Drilled main board of a classroom robot; tracks follow later. Datum: board centre, x right, y forward, in mm. "Back" means behind a socket's mouth.
- M3 posts, 4.7 across flats, clamp it at (±39, ±44), 7.5 N each.
- Five RJ45 jacks, 15.8 wide: eight 0.89 holes, 1.016 pitch, alternately 8 and 9.78 back; 3.25 at ±6.35, 5.46 back; 1.57 at ±8.13, 8.89 back.
- USB-B, 12 wide: 0.92 at ±1.25, 13 and 15 back; 2.33 at ±6.02, 10.29 back.
- Switch, 12.7 wide: three 1.5, 4.7 pitch, 8.3 back.
- Two motor sockets, 7.4 wide: 1.0 at ±1.25, 7.6 back.
- Buzzer, 12 diameter: 1.0 at ±3.8.
- Battery holder, 20.9 × 77.7, hangs 1 below: 1.57 at ±36.45; 4.4 for solder nuts at ±27.8.
- Pin tails project 1.4 below.
- A cover lies above; plugs enter from the sides.
- 1,000 yearly.

All sockets must be reached from the sides, so they line the two long edges between the posts. I use 1.6 mm FR4, 90 × 100 mm with 5 mm corners, drilled and routed as a circuit board. The posts' M3 threads pass through 3.2 mm holes.

The left edge takes three jacks and the two motor sockets. The right edge takes two jacks, the USB socket and the switch. Jacks stand at 19.2 mm pitch, which leaves 3.4 mm between them, and every mouth lies 0.2 mm inside the edge. The buzzer goes at the rear, between the posts.

The battery holder needs a strip free of pin tails, since it hangs only 1 mm below the board and the tails reach 1.4 mm. Lengthwise at x 18, its wall ends at x 28.5, and the USB socket's innermost pins come through at 29.8. Its contacts and nut holes lie on the same line, centred at y 0.5.

The model, in FreeCAD:

```python
"""Controller."""

import FreeCAD as App
import Part
from FreeCAD import Vector

BOARD = (90, 100)
BOARD_R = 5
LAMINATE = 1.6
POST_PITCH = (78, 88)
POST_HOLE = 3.2
PORT_X, PORT_Y, PORT_PITCH = 44.8, -27.9, 19.2
USB_Y, SWITCH_Y, MOTOR_SOCKETS_Y = 11.2, 30.5, (25.8, 34.6)
HOLDER_AT = (18, 0.5)
BUZZER_AT = (0, -41, 0)
JACK_WIRE_PITCH = 1.016
JACK_PINS = [(JACK_WIRE_PITCH * (k - 3.5), -8 - 1.78 * (k % 2), 0.89) for k in range(8)]
JACK_PINS += [(s * x, y, d) for x, y, d in ((6.35, -5.46, 3.25), (8.13, -8.89, 1.57)) for s in (-1, 1)]
USB_PINS = [(s * x, y, d) for x, y, d in ((1.25, -15, 0.92), (1.25, -13, 0.92), (6.02, -10.29, 2.33)) for s in (-1, 1)]
XH_PINS = [(s * 1.25, -7.6, 1) for s in (-1, 1)]
SWITCH_PINS = [(4.7 * k, -8.3, 1.5) for k in (-1, 0, 1)]
BUZZER_PINS = [(s * 3.8, 0, 1) for s in (-1, 1)]
HOLDER_SCREW_Y = 27.8
SOLDER_NUT_HOLE = 4.4
CONTACT_Y = 36.45
CONTACT_HOLE = 1.57


def grid(centre, pitch, count):
    return [
        (centre[0] + (i - (count[0] - 1) / 2) * pitch[0], centre[1] + (j - (count[1] - 1) / 2) * pitch[1])
        for i in range(count[0])
        for j in range(count[1])
    ]


def pierce(board, thickness, holes):
    """Takes round holes out of the board."""
    return board.cut([Part.makeCylinder(d / 2, thickness, Vector(x, y, 0)) for x, y, d in holes])


JACKS_AT = [(s * PORT_X, PORT_Y + k * PORT_PITCH, -90 * s) for s, count in ((1, 2), (-1, 3)) for k in range(count)]
USB_AT, SWITCH_AT = (PORT_X, USB_Y, -90), (PORT_X, SWITCH_Y, -90)
MOTOR_SOCKETS_AT = [(-PORT_X, y, 90) for y in MOTOR_SOCKETS_Y]
BOARD_HOLES = [(*p, POST_HOLE) for p in grid((0, 0), POST_PITCH, (2, 2))]
HOLDER_FIXINGS = [(0, s * HOLDER_SCREW_Y) for s in (-1, 1)]


def seat(at):
    return App.Placement(Vector(at[0], at[1], 0), App.Rotation(Vector(0, 0, 1), at[2]))


def pin_holes(pins, *places):
    holes = []
    for at in places:
        for x, y, d in pins:
            p = seat(at).multVec(Vector(x, y, 0))
            holes.append((p.x, p.y, d))
    return holes


def plate(size, radius, thickness, holes):
    board = Part.makeBox(size[0], size[1], thickness, Vector(-size[0] / 2, -size[1] / 2, 0))
    corners = [e for e in board.Edges if e.BoundBox.ZLength > thickness / 2]
    board = board.makeFillet(radius, corners)
    return pierce(board, thickness, holes)


contacts = [(HOLDER_AT[0], HOLDER_AT[1] + s * CONTACT_Y, CONTACT_HOLE) for s in (-1, 1)]
nuts = [(HOLDER_AT[0] + x, HOLDER_AT[1] + y, SOLDER_NUT_HOLE) for x, y in HOLDER_FIXINGS]
sockets = pin_holes(JACK_PINS, *JACKS_AT) + pin_holes(USB_PINS, USB_AT) + pin_holes(SWITCH_PINS, SWITCH_AT) + pin_holes(XH_PINS, *MOTOR_SOCKETS_AT)

result = plate(BOARD, BOARD_R, LAMINATE, BOARD_HOLES + sockets + contacts + nuts + pin_holes(BUZZER_PINS, BUZZER_AT))
Part.show(result)
```
